Each side of a transport robot has a rocking arm on a 25 mm axle. The axle turns in two bushes: one in the frame's side plate, the other in this lug, 84 mm further in.

Datum: wheel axle line and floor.
- Hinge axis: 170 mm ahead, 52 mm up. The bush needs a 28 mm bore, in line with the side plate's.
- Floor plate: top at 31 mm.
- Cross rib: front face 104 mm ahead. It is solid up to 74 mm above the floor; cable openings lie higher.
- A 30 mm shaft crosses above, its axis 180 mm ahead and 100 mm up.
- An electrical unit begins 194.7 mm ahead.

The bush sees up to 1 kN in any direction across the axle, while the arm rocks 3° each way. Thrust along the axle is taken elsewhere. The yearly need is 400.

The lug has to hold a bore in line with another one 84 mm away, and welding will move it. So the plate is laser-cut from S235 and welded on first; then a long bar bores its 28 mm eye through the side plate's eye.

It is 8 mm thick, so 1 kN presses the bush's seat with only 1,000 / (28 × 8) = 4.5 MPa. The outline is a block 90 mm long and 45 mm high, so that it can be welded along both the floor plate and the rib.

The eye has 10 mm of metal in front and above, and 7 mm below, down to the floor plate. The walls above and below are the thinnest pair; under 1 kN they carry 1,000 / ((10 + 7) × 8) = 7.4 MPa, even without the floor plate's help; stiffness and room for boring matter more than strength. The top at 76 mm passes 9 mm under the crossing shaft. The free upper corner is rounded to 20 mm.

The model, in build123d:

```python
"""Hinge lug, drawn lying flat: x runs rearward from the wheel axle line, y up from the floor, z through the plate."""

from build123d import *

BODY_L = 840
SKIRT_Z = 26
BASE_T = 5
FLOOR_Z = SKIRT_Z + BASE_T
RIB_Y = 100
RIB_T = 8
HINGE_Y = -170
HINGE_Z = 52
EYE_D = 28
LUG_T = 8


def holes(spots, d, plane=Plane.XY, depth=None):
    """Feature: holes into the plane's back, or right through."""
    with BuildSketch(plane) as circles:
        with Locations(*spots):
            Circle(d / 2)
    extrude(circles.sketch, amount=-depth if depth else BODY_L, both=not depth, mode=Mode.SUBTRACT)


back, reach = -RIB_Y - RIB_T / 2, EYE_D / 2 + 10
with BuildPart() as part:  # bored through the side plate's eye, in line with it
    with BuildSketch() as outline:
        Polygon((HINGE_Y - reach, FLOOR_Z), (back, FLOOR_Z), (back, HINGE_Z + reach), (HINGE_Y - reach, HINGE_Z + reach), align=None)
        fillet(outline.vertices().group_by(Axis.Y)[-1].sort_by(Axis.X)[0], 20)
    extrude(amount=LUG_T)
    holes([(HINGE_Y, HINGE_Z)], EYE_D)

result = part.part
```
